- Needed: 10,000 a year, one for each dial gauge. It seals the window to the case against hose jets (IP65) and cushions the window.
- Datum: the window's rear face, z towards the reader.
- Window: 158 mm across, 4 mm thick. The bezel presses on its front at radius 75.3 to 76.
- Bezel: bore 161.5 mm. Six lugs stand in to radius 79.5 behind the window, and the gasket has to be fitted past them.
- Case rim: front face at z = -4 when closed, flat from radius 76.6 to 78, rounded by 2.5 mm into a 148.2 mm bore and over its 161 mm outer edge.
- The bezel closes by hand with a 20° twist, so the seal must be soft. It must also take up the scatter of pressed sheet parts.
- The 146 mm dial stays in full view.
- -40 to +60 °C, soapy water outside, perhaps glycerine inside. Opened every two years.

A hand has to close this seal, so it bends instead of being crushed. A solid ring 2.4 mm wide and 4 mm deep, in rubber of about 3.6 MPa modulus, would need 3.6 x 1.5/4 x 1,170 mm² = 1,600 N for a 1.5 mm squeeze. A lip folds by the same 1.5 mm far more easily.

The lip is 4 mm long and thins from 2.4 to 1.2 mm. It leans inward, so its tip lands on the rounded mouth of the case and centres itself there.

A 1.5 mm flange lies behind the window. It reaches in to 148 mm diameter, so it backs the glazing directly under the bezel's pressure and still clears the view of the dial. A collar 3 mm high and 1.5 mm thick centres the window in the bezel.

The ring is compression moulded in silicone of 60 Shore A. Silicone stays soft at -40 °C, where common nitrile stiffens, and it bends past the bezel's lugs, which stand in 1 mm further than its edge.

The part in CadQuery (millimetres):

```python
"""Gasket."""

import cadquery as cq

RIM_D = 161
WINDOW_D = 158
GASKET_BORE, GASKET_T, GASKET_RIM = 148, 1.5, 3
SEAL_H, SEAL_ROOT, SEAL_TIP, SEAL_LEAN = 4, 2.4, 1.2, 2.5

root, tip = WINDOW_D / 2, WINDOW_D / 2 - SEAL_LEAN

lip_section = (
    cq.Sketch()
    .polygon([
        (root - SEAL_ROOT, -GASKET_T),
        (tip - SEAL_TIP, -GASKET_T - SEAL_H),
        (tip, -GASKET_T - SEAL_H),
        (root, -GASKET_T),
        (root - SEAL_ROOT, -GASKET_T),
    ])
    .vertices("<Y")
    .fillet(0.4)
)
lip = cq.Workplane("XZ").placeSketch(lip_section).revolve(360, (0, 0, 0), (0, 1, 0))

window = cq.Workplane("XY").circle(WINDOW_D / 2).extrude(GASKET_RIM)

gasket = (
    cq.Workplane("XY", origin=(0, 0, -GASKET_T))
    .circle(RIM_D / 2)
    .circle(GASKET_BORE / 2)
    .extrude(GASKET_T + GASKET_RIM)
    .cut(window)  # centres the window
    .union(lip)  # the lip centres itself in the case's mouth
)

result = gasket
```
